Inside a robot's telescopic tower stands a fixed column that hides the lift. Its cover is seen when the tower is up. Datum: the column's centre, heights from the cover's lower end.

- The moving tower has an opening 102 × 138 with corners R16. Felt pads 2 thick line it and run on the cover, from 25 to 335 high.
- An arm 9 wide, fixed to the lift, comes out through the left side (−x) at y 22 and travels 300. Brushes will be stuck on beside it.
- Inside, the lift's carriage reaches out to x −46.
- At the foot a nylon collar 11 high surrounds the cover, with pilot holes for 2.2 mm tapping screws at x ±20 and 4 high, in front and at the rear (±y); near the top a nylon stay centres it from inside, at 349 to 359.
- Light pushes from the felt only; dust and damp from shoes.
- Make 100 a year, in black.

The felt fixes the outside at 98 × 134 with corners R14, and the carriage leaves little room inside. So the wall must be thin: 0.8 mm keeps 2.2 clear of the carriage.

The arm needs a slit over nearly the whole height. I let it run from end to end, 13 wide, with 2 on each side of the arm. Then the cover is an open section, and one laser-cut blank with four rolled corners makes it; the slit is the only gap and no seam is welded. An extrusion would need its own die and a thicker wall.

5052 takes the bends without cracking, and powder coating gives the black surface that the felt runs on.

An open, thin section is weak in twist, so it relies on the collar and the stay. It is 361 high, which leaves 26 above the felt's highest place and covers the stay. Four 2.6 holes near the foot take small screws into the collar.

The model, in build123d:

```python
"""Column cover. The black inner column. The lift's arm, here called fin, runs in its slit between two brushes.
The origin is the column's centre at the height of the floor, so the cover's lower end lies at z 129."""

from build123d import *

TOWER_AT = (78, 48)
PLINTH_Z = 129
COLUMN, COLUMN_CORNER, COLUMN_TOP, COLUMN_T = (98, 134), 14, 490, 0.8
COLUMN_GAP = 2
COLUMN_SCREWS = [(x, PLINTH_Z + 4) for x in (-20, 20)]
RAIL_Y = 70
FIN_W = 9
CLEAR = {2: 2.4, 2.2: 2.6, 2.5: 2.9, 2.9: 3.4, 3: 3.4, 4: 4.5, 5: 5.5}
ADD = Mode.ADD
CUT = Mode.SUBTRACT
ORIGIN = [(0, 0)]
PLAN = Plane.XY
FRONT = Plane.XZ  # sketches in (x, z) rise along -y


def pad(sketch, start, end, mode=ADD, on=PLAN):
    """Extrudes a sketch between two heights over a plane."""
    extrude(on.offset(min(start, end)) * sketch, abs(end - start), dir=on.z_dir, mode=mode)


def rounds(d, start, end, at=ORIGIN, mode=ADD, on=PLAN):
    with BuildSketch() as circles:
        with Locations(*at):
            Circle(d / 2)
    pad(circles.sketch, start, end, mode, on)


def holes(d, start, end, at=ORIGIN, on=PLAN):
    rounds(d, start, end, at, CUT, on)


def slab(size, start, end, r=0, at=ORIGIN, mode=ADD, on=PLAN):
    with BuildSketch() as plates:
        with Locations(*at):
            RectangleRounded(*size[:2], r) if r else Rectangle(*size[:2])
    pad(plates.sketch, start, end, mode, on)


def block(x, y, z, mode=ADD, r=0):
    slab((abs(x[1] - x[0]), abs(y[1] - y[0])), *z, r, [(sum(x) / 2, sum(y) / 2)], mode)


SLIT_Y, SLIT_W = RAIL_Y - TOWER_AT[1], FIN_W + 2 * COLUMN_GAP
SLIT = [SLIT_Y + s * SLIT_W / 2 for s in (-1, 1)]


def column_section(out, start, end, mode=ADD, at=ORIGIN):
    slab([v + 2 * out for v in COLUMN], start, end, COLUMN_CORNER + out, at, mode)


with BuildPart() as cover:
    column_section(0, PLINTH_Z, COLUMN_TOP)
    column_section(-COLUMN_T, PLINTH_Z, COLUMN_TOP, CUT)
    block((-52, -40), SLIT, (PLINTH_Z, COLUMN_TOP), CUT)
    holes(CLEAR[2.2], -70, 70, COLUMN_SCREWS, FRONT)

result = cover.part
```
